In an orchard sprayer an axial fan blows straight at a flat steel back plate, and the air must leave sideways all round. We need the part that turns it. Measure from the plate's fan-side face and the fan's axis.

- The air arrives through a throat of 253 mm radius.
- It leaves through a ring slot 100 mm wide that starts at the plate. Guide vanes in the slot begin at 270 mm radius.
- A 70 mm bearing barrel stands on the axis and passes through this part.
- Five weld nuts, 8 mm high, stand on the plate at 48 and 90 mm radius, and need covering.
- The fan's blades come no nearer than 140 mm to the plate.
- Load: air pressure only, with some shaking. Spray mist and wash water.
- The number needed is 300 a year.

Air that hits a flat plate head-on piles up in the middle, so I give it a slope that flattens outward. From the nose the wall falls at about 44 degrees, then blends through a radius of about 140 mm into 18 degrees, and meets the plate at 250 mm radius. That leaves 20 mm before the vanes.

The nose is 105 mm high, which keeps 35 mm from the blades. It is a flat ring with a 71 mm hole, half a millimetre clear of the barrel all round. All five nuts lie underneath with plenty of height.

A round, open sheet like this is a natural job for spinning: at 300 a year it needs one former and no die set. DC01 flows well on the former and welds to the plate at the foot. With only air pressure to carry, 1.5 mm is enough, and the part is painted together with the plate.

The fan's axis lies level, and wash water gets in through the gap round the barrel. A foot that shut the hollow all round would keep the water inside, and it would rust the sheet. So the foot has a notch at its lowest point, 12 mm wide, which runs 25 mm inward. On the slope of 18 degrees its end then stands 8 mm off the plate; a notch only 8 mm deep would open 2.6 mm, which a hanging drop or a little dirt can shut. A 12 mm hole and two saw cuts make it after spinning. The part is welded on with the notch straight down, and the weld stops on either side of it.

The model, in CadQuery:

```python
"""Cone."""

import cadquery as cq

CONE_R, CONE_NOSE, CONE_H, CONE_T = 250, 75, 105, 1.5
BARREL_D = 70
DRAIN_W, DRAIN_L = 12, 25  # a notch in the foot, at -y, which is the lowest point; the weld stops on either side of it


def outline(*corners):
    """The face within corners (u, v), or (u, v, radius)."""
    points = [c[:2] for c in corners]
    sketch = cq.Sketch().polygon(points + points[:1])
    for c in corners:
        if len(c) > 2 and c[2]:
            sketch = sketch.reset().vertices(cq.selectors.NearestToPointSelector((c[0], c[1], 0))).fillet(c[2])
    return sketch.reset()


def shifted(points, by):
    """The line that runs that far to the left of points."""
    points, out = [cq.Vector(p[0], p[1]) for p in points], []
    for k, here in enumerate(points):
        before = here - points[k - 1] if k else points[1] - here
        after = points[k + 1] - here if k < len(points) - 1 else before
        n, m = (cq.Vector(-way.y, way.x).normalized() for way in (before, after))
        corner = here + (n + m) * (by / (1 + n.dot(m)))
        out.append((corner.x, corner.y))
    return out


def folded(points, t):
    """The section of a sheet with one face on points and its metal to their left; a point's third number is its own inside radius."""
    near, far = [], []
    for k, (p, q) in enumerate(zip(points, shifted(points, t))):
        r = s = 0
        if 0 < k < len(points) - 1:
            a, b, inside = points[k - 1], points[k + 1], p[2]
            turns_left = (p[0] - a[0]) * (b[1] - p[1]) > (p[1] - a[1]) * (b[0] - p[0])
            r, s = (inside + t, inside) if turns_left else (inside, inside + t)
        near.append((*p[:2], r))
        far.append((*q, s))
    return outline(*near, *far[::-1])


CONE = [(BARREL_D / 2 + 0.5, CONE_H - CONE_T), (CONE_NOSE, CONE_H - CONE_T, 30), (150, 32, 140), (CONE_R, 0)]  # its inside

cone = cq.Workplane("XZ").placeSketch(folded(CONE, CONE_T)).revolve(360, (0, 0, 0), (0, 1, 0))

# wash water runs out here
drain = (
    cq.Workplane("XY")
    .center(0, -CONE_R)
    .slot2D(2 * DRAIN_L, DRAIN_W, 90)
    .extrude(DRAIN_L, both=True)
)

result = cone.cut(drain)
```
